The operator of a CNC lathe needs something to hold at the control panel, to steady himself at the keys and to carry the panel when it is taken off. The panel is 2 mm steel sheet with two 5.5 mm holes, 260 mm apart on a level line and reachable from behind. The display's edge is 41 mm above that line, the keyboard's, over the right-hand hole, 23 mm above it, and the panel's lower edge 17 mm below it. Gloved, oily fingers must fit behind the grip. Reckon with 300 N in any direction. 60 a year.

A bow of round bar is the simplest thing that a gloved hand can close on. I take 16 mm stainless 304: it needs no paint that oily gloves would wear through. With 300 N in the middle of 260 mm, even as a freely supported beam, it sees 19.5 N m, or 48 MPa, so it won't take a set.

The bar's centre stands 38 mm off the panel, which leaves 30 mm behind it for fingers. The two bends have a radius of 24 mm on the centre line, one and a half times the bar; that is gentle enough for a plain bending tool and leaves 212 mm of straight grip. At 16 mm it keeps 33 mm from the display, 15 mm from the keyboard and 9 mm from the panel's edge.

Each foot is cut square and has a threaded hole for an M5 screw, 11 mm deep, so the screws go in from behind and nothing shows at the front.

The model, in CadQuery:

```python
"""Panel handle."""

import cadquery as cq

HANDLE_BEND = 1.5

GRIP_X = (-390, -130)
span = GRIP_X[1] - GRIP_X[0]
stand = 38
d = 16
bend = HANDLE_BEND * d

path = (
    cq.Workplane("XZ")
    .moveTo(-span / 2, 0)
    .lineTo(-span / 2, stand - bend)
    .tangentArcPoint((-span / 2 + bend, stand), relative=False)
    .lineTo(span / 2 - bend, stand)
    .tangentArcPoint((span / 2, stand - bend), relative=False)
    .lineTo(span / 2, 0)
)

handle = cq.Workplane("XY").moveTo(-span / 2, 0).circle(d / 2).sweep(path)

holes = (
    cq.Workplane("XY")
    .pushPoints([(-span / 2, 0), (span / 2, 0)])
    .circle(5 / 2)
    .extrude(11)
)

result = handle.cut(holes)
```
